- Keeps dust and fingers out of a centrifugal clutch and travels 22 mm with its sliding pulley half. 20,000 a year.
- Heights run from the plane of its fixing holes, away from the pulley.
- Pulley rim: 158.4 mm across, three radial M3 holes at 120°. A 45° shoulder at height 4.7 slopes inward and can centre the cover. From the rim up to height 15.5, the pulley's lugs reach radius 75.1.
- Moving parts at the closed end of travel, as radius at height: weights 73.5 at 40 and 51 at 69; spider 66 at 52.5, 58 at 60.5, 44 at 76; its hub 17 at 87.5, where the ribs on it reach 20.
- A fixed 22 mm shaft end comes out through the middle. A 24 mm washer is clamped on it, at height 99.5 with the clutch open; the cover must come off over the washer.
- Room: 185 mm across.
- 3,600 rpm, balanced; splashes.

A deep round cup in this number is a drawing job: 1.52 mm DC01 sheet, drawn in three stages, trimmed, pierced and zinc plated against splashes.

The profile follows the parts inside. A 154 mm wall leaves 2 mm outside the weights, which is the tightest place among the parts that move inside it. The pulley's lugs travel with the cover and come within 0.4 mm of the wall, so it can't be made narrower. A cone then narrows over the spider, and a small dome clears its hub. The top stays 8 mm below the fitted washer with the clutch open. The 26 mm hole lets the cover come off over it.

Balance depends on the cover going back centred. A drawn lip can't be held close enough for that, so it has 0.6 mm of play on the rim, and a 45° step behind it seats on the rim's shoulder instead.

The lip has six slots, 3.4 by 5.4 mm and long around the rim; every second one takes a screw. They are pierced after drawing, so they stay in shape.

CAD program (CadQuery, mm):

```python
"""Cover. Here z runs from the lip's open edge; the fixing holes, from which the brief's heights run, are at z = 3.5."""

import cadquery as cq

COVER_AT = 82
SCREW_AT = 85.5
SLIDING_R = 79.2
COVER_T, LIP_PLAY, LIP_H, WALL_R, WALL_H, TOP_R, TOP_H = 1.52, 0.6, 8.5, 77, 50, 46, 83.5
LIP_R = SLIDING_R + LIP_PLAY / 2 + COVER_T
DOME_FOOT, DOME_R, DOME_H, DOME_HOLE = 33, 21.5, 95, 26  # bolt and puller go in with the cover on
LIP_BEND, COVER_BEND = 3, 5
SCREW_TURN, SLOTS, SLOT_W, SLOT_L = 30, 6, 3.4, 5.4  # every second slot takes a screw


def outline(corners):
    """A sketch from corners (x, y, radius); a corner without a radius stays sharp."""
    points = [c[:2] for c in corners]
    shape = cq.Sketch().polygon([*points, points[0]])
    for c in corners:
        if len(c) == 3:
            shape = shape.reset().vertices(cq.selectors.NearestToPointSelector((c[0], c[1], 0))).fillet(c[2])
    return shape.reset()


def turned(corners):
    """A solid of revolution about z from corners (r, z, radius)."""
    return cq.Workplane("XZ").placeSketch(outline(corners)).revolve(360, (0, 0, 0), (0, 1, 0))


def cover_form(inset):
    """The cover as a solid cup: its outside, or with the sheet's thickness as inset, its inside."""
    corners = [(LIP_R, 0), (LIP_R, LIP_H), (WALL_R, LIP_H + LIP_R - WALL_R), (WALL_R, WALL_H), (TOP_R, TOP_H), (DOME_FOOT, TOP_H), (DOME_R, DOME_H), (0, DOME_H)]
    radii = [LIP_BEND + COVER_T - inset, LIP_BEND + inset, *[COVER_BEND + COVER_T - inset] * 2, COVER_BEND + inset, COVER_BEND + COVER_T - inset]
    corners = [cq.Vector(*c) for c in corners]
    normals = [cq.Vector(0, 0, 1).cross((b - a).normalized()) for a, b in zip(corners, corners[1:])]
    bends = [c + (m + n) * (inset / (1 + m.dot(n))) for c, m, n in zip(corners[1:], normals, normals[1:])]
    return turned([(0, 0), (LIP_R - inset, 0), *[(p.x, p.y, r) for p, r in zip(bends, radii)], (0, DOME_H - inset)])


outside, inside = cover_form(0), cover_form(COVER_T)
cover = outside.cut(inside).faces(">Z").workplane(origin=(0, 0, DOME_H)).hole(DOME_HOLE)

slot = (
    cq.Workplane("YZ", origin=(LIP_R, 0, SCREW_AT - COVER_AT))
    .slot2D(SLOT_L, SLOT_W)
    .extrude(2 * COVER_T, both=True)
)
for i in range(SLOTS):
    cover = cover.cut(slot.rotate((0, 0, 0), (0, 0, 1), SCREW_TURN + i * 360 / SLOTS))

result = cover
```
